- Holds a ring light under a camera on a robot's wrist. Datum: the upright's front face, midway across; distances run forward.
- Upright: 80 mm wide, with two M4 screws coming forward through it, 28 mm each side of the middle, on one level.
- Camera axis: vertical, 41 mm forward. The 30 mm lens ends 12 mm above the screws' level and looks straight down.
- Ring light: 80 mm outside, 40 mm bore, 110 g. It hangs on the camera axis from two M3 threads in its top, on a 68 circle at 45 degrees. Its top lies 4 mm below the screws' level.
- Moves with the wrist, with quick starts and stops.
- 1,000 a year, indoors.

The shelf is a small bracket that must stay square to the camera and must not shade the lens. I mill it from a sawn block of 6061-T6, 80 x 80 x 8 mm, as wide as the upright and the light.

The 8 mm thickness comes from the screws that enter its rear edge: an M4 thread keeps 2 mm of metal above and below. These threads are 11.5 mm deep. The load does not decide it: the light's 110 g at 41 mm and the shelf's own 84 g at 39 mm make only 0.08 N m at rest. Even ten times that, in a hard stop, puts just 3 MPa on the two 12 mm strips beside the window.

A 56 mm window on the camera axis is wider than the light's 40 mm bore, so the light and not the shelf limits the view. It stays at least 11 mm from the shelf's outer edges. Two 3.4 mm holes take the light's screws from above. Their counterbores are 6 mm wide and 3 mm deep, which sinks the heads flush. The edges are tumbled and the shelf is painted.

CAD program (FreeCAD, mm):

```python
"""Light shelf.

The origin is the wrist's centre, with x rearward and z up. The upright's front face
is at x = -71, its middle at y = 0, and the level of its two screws at z = -24.
"""

import math
import FreeCAD as App
import Part
from FreeCAD import Vector

UP = Vector(0, 0, 1)
REAR = Vector(1, 0, 0)
SIDES = (-1, 1)
PITCH = {2.5: 0.45, 3: 0.5, 4: 0.7, 5: 0.8, 6: 1, 8: 1.25}
CLEAR = {2.5: 2.9, 3: 3.4, 4: 4.5, 5: 5.5, 6: 6.6}


def polar(r, angle, centre=(0, 0)):
    return centre[0] + r * math.cos(math.radians(angle)), centre[1] + r * math.sin(math.radians(angle))


def circle_of(n, pcd, centre=(0, 0), start=None):
    """A bolt circle; by default it straddles the first axis."""
    return [polar(pcd / 2, (180 / n if start is None else start) + k * 360 / n, centre) for k in range(n)]


def pairs_across(*spots):
    return [(s * a, b) for a, b in spots for s in SIDES]


SHELF_TOP, SHELF_T, SHELF, SHELF_HOLE = -20, 8, 80, 56
UPRIGHT_X = -61
UPRIGHT_T = 10
CAMERA_X = -112
LIGHT_PCD = 68


def at_x(x, spots):
    return [Vector(x, y, z) for y, z in spots]


def at_z(z, spots):
    return [Vector(x, y, z) for x, y in spots]


def sink(piece, table):
    """Cuts a table of holes into the piece that is being built."""
    for kind, at, out, d, depth in table:
        for p in at:
            piece = piece.cut(Part.makeCylinder(d / 2, depth, p, -out))
            if kind == "tap":
                piece = piece.cut(Part.makeCylinder((d - PITCH[d]) / 2, depth + 2 * PITCH[d], p, -out))
    return piece


BRACKET_Z = SHELF_TOP - SHELF_T / 2
UPRIGHT_FRONT = UPRIGHT_X - UPRIGHT_T
SHELF_LOW = SHELF_TOP - SHELF_T
SHELF_SCREWS = pairs_across((28, BRACKET_Z))
LIGHT_SCREWS = circle_of(2, LIGHT_PCD, (CAMERA_X, 0), 45)
# kind (drill, tap or pocket), at, out, d, depth
LIGHT_SHELF_HOLES = [
    ("pocket", [Vector(CAMERA_X, 0, SHELF_TOP)], UP, SHELF_HOLE, SHELF_T + 0.5),  # window
    ("pocket", at_z(SHELF_TOP, LIGHT_SCREWS), UP, 6, 3),  # screw heads
    ("drill", at_z(SHELF_TOP, LIGHT_SCREWS), UP, CLEAR[3], SHELF_T),  # light screws
    ("tap", at_x(UPRIGHT_FRONT, SHELF_SCREWS), REAR, 4, 11.5),  # upright
]

low = Vector(UPRIGHT_FRONT - SHELF, -SHELF / 2, SHELF_LOW)
p = Part.makeBox(SHELF, SHELF, SHELF_T, low)

result = sink(p, LIGHT_SHELF_HOLES)
Part.show(result)
```
